The brush roller of a robot vacuum is driven from one end by two gear stages, which need a case that also closes that end of the roller's hood. Datum: roller axis, hood end at z = 0, z outward, x up, y rearward, mm. The hood's opening has a radius of 15.5 and reaches down to x = -6. The roller's gear is 18 across, with a zinc hub of 12.5 from z = 0.1 to 1.8 that needs a bearing. A felt washer on the roller's end, 16.6 across and 1 thick, reaches to z = -0.5. An idler 22.7 across turns on a 2 mm pin at x = 14.5, its top at z = 8.25. The motor lies on the hood's side at x = 28.5, with a boss of 8, 2 high, and M2 threads at y = ±8.5; it gives 9.5 mN m at most. Two chassis bosses, drilled from above, stand at (6, -19.5) and (33, 22), z = 4.5. A wheel gearbox begins at z = 11. The floor lies at x = -14. Hair and dust come from the hood; 50,000 a year.

I mould a shallow tray in PA6, 8.4 mm deep, with a back and walls of 1.6 mm. With a lid of similar thickness it stays clear of the wheel gearbox, and its lowest point is 3 mm above the floor. Inside it leaves 0.33 mm round the roller's gear and 0.62 mm round the idler.

The back spreads into a flat flange that covers the hood's end, so most of the dirt stays with the roller. A hole of 12.7 mm in it is the bearing for the zinc hub. The hub has 0.1 mm of room all round, and a felt washer 1 mm thick ends 0.5 mm short of the flange, so hair and fine dust could get into the bearing. One of 1.5 mm would touch the flange, but leave it again when the roller shifts, for which the bearing at its far end gives it another 0.5 mm. I therefore ask the roller's designer for a washer 2 mm thick at this end, which takes up that play and stays on the flange. The idler's pin is pressed into a 1.96 mm hole, and the motor is centred by its boss and held by two screws.

Two feet, 2 mm thick, rest on the chassis bosses. Their screws stand across the direction in which the mould opens, so I give the feet slots open at the outer end instead of holes. Every feature then draws one way and the mould needs no slides. Three lugs take the lid's 2.2 mm screws. Round lugs alone would leave wedge-shaped crevices between the two at x = 34 and the side walls, thinning to 0.3 mm at one lug and to nothing at the other, too thin for the mould's steel. So I fill both from x = 32 upward.

The part in CadQuery (millimetres):

```python
"""Roller gear case."""

import math
import cadquery as cq

DRAFT, LEAD_IN = 0.6, 0.3
WALL = 3
RIB = 1.6
PILOT = {2.2: 1.7, 2.9: 2.3}  # for ISO 7049 tapping screws
CLEAR = {2.2: 2.5, 2.9: 3.2}
MACHINE_CLEAR = {2: 2.2, 3: 3.2}  # ISO 273, fine
FLANGE = 2  # what a screw clamps
PRESS = 0.04  # on the core of a steel pin or shaft; its knurl stands 0.15 over the core and isn't drawn
UNDER_Z = 8
MODULE = 0.5
PINION = 12
PIN_D = 2  # the idler's steel pin, knurled at one end
MOTOR_SCREW = 8.5
ROLLER_MOTOR_BOSS = (8, 2)
ROLLER_X = 15
ROLLER_Z = 14
HOOD_R, HOOD_Y = 15.5, 56
ROLLER_GEARS = (44, 24, 34)  # the idler's wheel and pinion, the roller's wheel
IDLER_X = MODULE * (ROLLER_GEARS[1] + ROLLER_GEARS[2]) / 2
ROLLER_MOTOR_X = IDLER_X + MODULE * (PINION + ROLLER_GEARS[0]) / 2
DRIVE_H = 8.4
DRIVE_LUGS = [(0, 13), (34, 9.5), (34, -9.5)]
DRIVE_FEET = [(-4.5, 60.5, 20), (37, 60.5, 47)]


def polar(r, angle, about=(0, 0)):
    return about[0] + r * math.cos(math.radians(angle)), about[1] + r * math.sin(math.radians(angle))


def both(*points):
    """The points and their mirror images at -y."""
    return [(p[0], s * p[1], *p[2:]) for p in points for s in (-1, 1)]


def plan(z):
    return cq.Workplane("XY", origin=(0, 0, z))


def rect(x0, x1, y0, y1, z):
    return plan(z).center((x0 + x1) / 2, (y0 + y1) / 2).rect(abs(x1 - x0), abs(y1 - y0))


def bore(d, z0, z1, *points):
    """Holes from z0 to z1, with a lead-in at z0."""
    r, lead = d / 2, math.copysign(LEAD_IN, z1 - z0)
    holes = cq.Workplane("XY")
    for x, y in points or [(0, 0)]:
        holes = holes.add(
            cq.Workplane("XZ", origin=(x, y, 0))
            .polyline([(0, z0), (r + LEAD_IN, z0), (r, z0 + lead), (r, z1), (0, z1)])
            .close()
            .revolve(360, (0, 0, 0), (0, 1, 0))
        )
    return holes.combine()


def drive_outline(z, inset=0):
    ra, rb = 11 - inset, 13.6 - inset
    end, corner = 37.2 - inset, 3.4 - inset
    idler = (IDLER_X, 0)
    a = math.degrees(math.acos((ra - rb) / IDLER_X))
    return (
        plan(z)
        .moveTo(*polar(ra, a))
        .threePointArc((-ra, 0), polar(ra, -a))
        .lineTo(*polar(rb, -a, idler))
        .threePointArc(polar(rb, -(a + 90) / 2, idler), (IDLER_X, -rb))
        .lineTo(end - corner, -rb)
        .threePointArc(polar(corner, -45, (end - corner, corner - rb)), (end, corner - rb))
        .lineTo(end, rb - corner)
        .threePointArc(polar(corner, 45, (end - corner, rb - corner)), (end - corner, rb))
        .lineTo(IDLER_X, rb)
        .threePointArc(polar(rb, (a + 90) / 2, idler), polar(rb, a, idler))
        .close()
    )


case = drive_outline(0).extrude(DRIVE_H, taper=DRAFT)
case = case.union(rect(UNDER_Z - ROLLER_Z, HOOD_R + WALL, -15.6, 15.7, 0).extrude(RIB))  # closes the end of the hood
case = case.cut(drive_outline(DRIVE_H, RIB).extrude(RIB - DRIVE_H, taper=DRAFT))
case = case.union(plan(RIB).pushPoints(DRIVE_LUGS).circle(4.8 / 2).extrude(DRIVE_H - RIB, taper=DRAFT))
x, y = DRIVE_LUGS[1]
# fills the crevices between the upper lugs and the side walls
case = case.union(plan(RIB).pushPoints(both((x, y + 1.5))).rect(4, 3).extrude(DRIVE_H - RIB, taper=DRAFT))
for x, y, z in DRIVE_FEET:
    u, v, w = z - ROLLER_Z, x - ROLLER_X, y - HOOD_Y
    way = math.copysign(1, v)
    case = case.union(rect(u, u + FLANGE, way * 11.5, v + way * 3.5, 0).extrude(w + 3.3, taper=DRAFT))
    case = case.cut(
        rect(u - 1, u + 3, v - CLEAR[2.2] / 2, v + CLEAR[2.2] / 2, w + 3.3)
        .extrude(-3.3 - CLEAR[2.2] / 2, taper=DRAFT)
    )
case = case.cut(bore(12.7, RIB, 0))
case = case.cut(bore(PIN_D - PRESS, RIB, 0, (IDLER_X, 0)))
case = case.cut(plan(0).center(ROLLER_MOTOR_X, 0).circle((ROLLER_MOTOR_BOSS[0] + 0.1) / 2).extrude(RIB))
case = case.cut(
    plan(0).pushPoints(both((ROLLER_MOTOR_X, MOTOR_SCREW))).circle(MACHINE_CLEAR[2] / 2).extrude(RIB)
)
case = case.cut(bore(PILOT[2.2], DRIVE_H, DRIVE_H - 5.8, *DRIVE_LUGS))

result = case
```
